A clip is wanted that holds two blade plates shut and never comes off the razor. Origin at the pivot of the plates, nose towards -x, spine towards +y; mm.

- Plates and blade are 2.1 thick together. The spine is straight at y = 5; the nose, at x = -102, rounds off from it with radius 8. Both outer spine corners are chamfered, 1.5 wide and 0.55 deep, back to x = -57.
- The plates rock on pips at y = 2.5 and must close at y = -11.1 with at least 5 N.
- The clip turns on a rivet at (-54, 2.4) on the front plate only: shoulder 2.0 in diameter, 0.55 high. It must swing up by 90 degrees or more and leave the rear plate free.
- A fingernail opens it with 5 to 15 N at the nose end.
- With the razor folded, the wooden handle begins at y = -3.5.
- Wet use; 50,000 a year.

The clip is a U of 0.4 mm stainless 420 that straddles the spine. It is stamped in a progressive die, hardened so that it springs, and blackened.

The walls reach down to y = -1.9, 1.6 mm above the wood. They lean in from 0.08 mm of play at the root, so only their edges grip. Bent 0.2 mm closer than they sit, they should squeeze with about 27 N, to be tested. The lips then get 27 x 4.4 / 13.6 = 8.7 N.

Only the front wall runs on into an ear, with a 2.15 mm hole for the rivet. Web and rear wall stop at x = -58, so the clip can swing up. A round relief 0.6 mm wide keeps the corner there from cracking.

The bends have a 0.6 mm inside radius, 1.5 thicknesses, and the chamfered spines clear them. The web ends at x = -96.6, where the nose has dropped 0.4 mm below it, and a nail gets under.

Weak points: an estimated 16 N to open on dry steel, just over the limit, and the single ear if pushed sideways.

The model, in FreeCAD:

```python
"""Lock channel."""

from math import asin, cos, degrees, radians, sin
import FreeCAD as App
import Part
from FreeCAD import Vector

BLADE_T = 0.1
PLATE_T = 1
NOSE_X = -102
SPINE_Y = 5
LOCK_T, LOCK_BEND_R = 0.4, 0.6
LOCK_Y = -1.9  # lower edge of its walls, between the pips and the lips
ROOT_PLAY = 0.08  # the walls stand off at their roots and lean in, so that only their edges grip
ROOT_Y, BEND_Z = SPINE_Y - LOCK_BEND_R, BLADE_T / 2 + PLATE_T + ROOT_PLAY - LOCK_BEND_R
LOCK_LEAN = degrees(asin(ROOT_PLAY / (ROOT_Y - LOCK_Y)))
LOCK_NOSE = [(-98, ROOT_Y), (-100.7, 2), (NOSE_X, LOCK_Y)]
WEB_NOSE = -96.6  # the bends run back to the web's end, where a nail lifts it
WEB_END, RELIEF_W = -58, 0.6  # web and rear wall end here, at a round relief, so that the channel can swing
WAIST = [(-62.5, LOCK_Y), (-58.2, 0.1), (-54.4, -1)]
EAR_TIP, EAR_TOP, LOCK_CORNER_R = (-50.2, 1.7), (-52.4, 4.7), 0.4
LOCK_AT = (-54, 2.4)
EAR_HOLE = 2.15

beyond = Part.makeBox(10, 10, 10, Vector(WEB_END, LOCK_Y, 0))


def lines(*points):
    """Straight edges through points on the wall's inner face."""
    return Part.makePolygon([Vector(x, y, BEND_Z + LOCK_BEND_R) for x, y in points]).Edges


def arc(*points):
    """An arc through three points on the wall's inner face."""
    return Part.Arc(*[Vector(x, y, BEND_Z + LOCK_BEND_R) for x, y in points]).toShape()


def lock_wall(ear):
    """A wall of the channel, up to where its bend begins."""
    outline = [arc(*LOCK_NOSE)] + lines(LOCK_NOSE[-1], WAIST[0]) + [arc(*WAIST)]
    if ear:
        relief = [
            (WEB_END + RELIEF_W, ROOT_Y),
            (WEB_END + RELIEF_W / 2, ROOT_Y - RELIEF_W / 2),
            (WEB_END, ROOT_Y),
        ]
        outline += lines(WAIST[-1], EAR_TIP, EAR_TOP, relief[0])
        outline += [arc(*relief)] + lines(relief[-1], LOCK_NOSE[0])
    else:
        outline += lines(WAIST[-1], (WAIST[-1][0], ROOT_Y), LOCK_NOSE[0])
    wall = Part.Face(Part.Wire(outline)).extrude(Vector(0, 0, LOCK_T))
    if not ear:
        wall = wall.cut(beyond)
    corners = [
        e
        for e in wall.Edges
        if e.BoundBox.ZLength > LOCK_T / 2
        and (e.CenterOfMass.y < LOCK_AT[1] or e.CenterOfMass.x > LOCK_AT[0])
    ]
    return wall.makeFillet(LOCK_CORNER_R, corners)


def lock_half(ear):
    """Half of the web, one bend and its wall."""
    sections = []
    for share in (0, 0.25, 0.5, 0.75, 1):
        angle = radians(share * (90 + LOCK_LEAN))
        nose = WEB_NOSE - share * (WEB_NOSE - LOCK_NOSE[0][0])
        end = WEB_END + 1  # runs over, to be trimmed flat
        inner, outer = LOCK_BEND_R, LOCK_BEND_R + LOCK_T
        corners = [
            Vector(x, ROOT_Y + r * cos(angle), BEND_Z + r * sin(angle))
            for x, r in ((nose, inner), (end, inner), (end, outer), (nose, outer))
        ]
        sections.append(Part.makePolygon(corners + corners[:1]))
    bend = Part.makeLoft(sections, True).cut(beyond)
    web = Part.makeBox(WEB_END - WEB_NOSE, LOCK_T, BEND_Z, Vector(WEB_NOSE, SPINE_Y, 0))
    wall = lock_wall(ear).rotated(Vector(0, ROOT_Y, BEND_Z), Vector(1, 0, 0), LOCK_LEAN)
    return bend.fuse(web).fuse(wall)


ear_hole = Part.makeCylinder(EAR_HOLE / 2, 10, Vector(*LOCK_AT, -5))
rear_half = lock_half(ear=False).mirror(Vector(0, 0, 0), Vector(0, 0, 1))
channel = lock_half(ear=True).fuse(rear_half).cut(ear_hole).removeSplitter()

result = channel
Part.show(result)
```
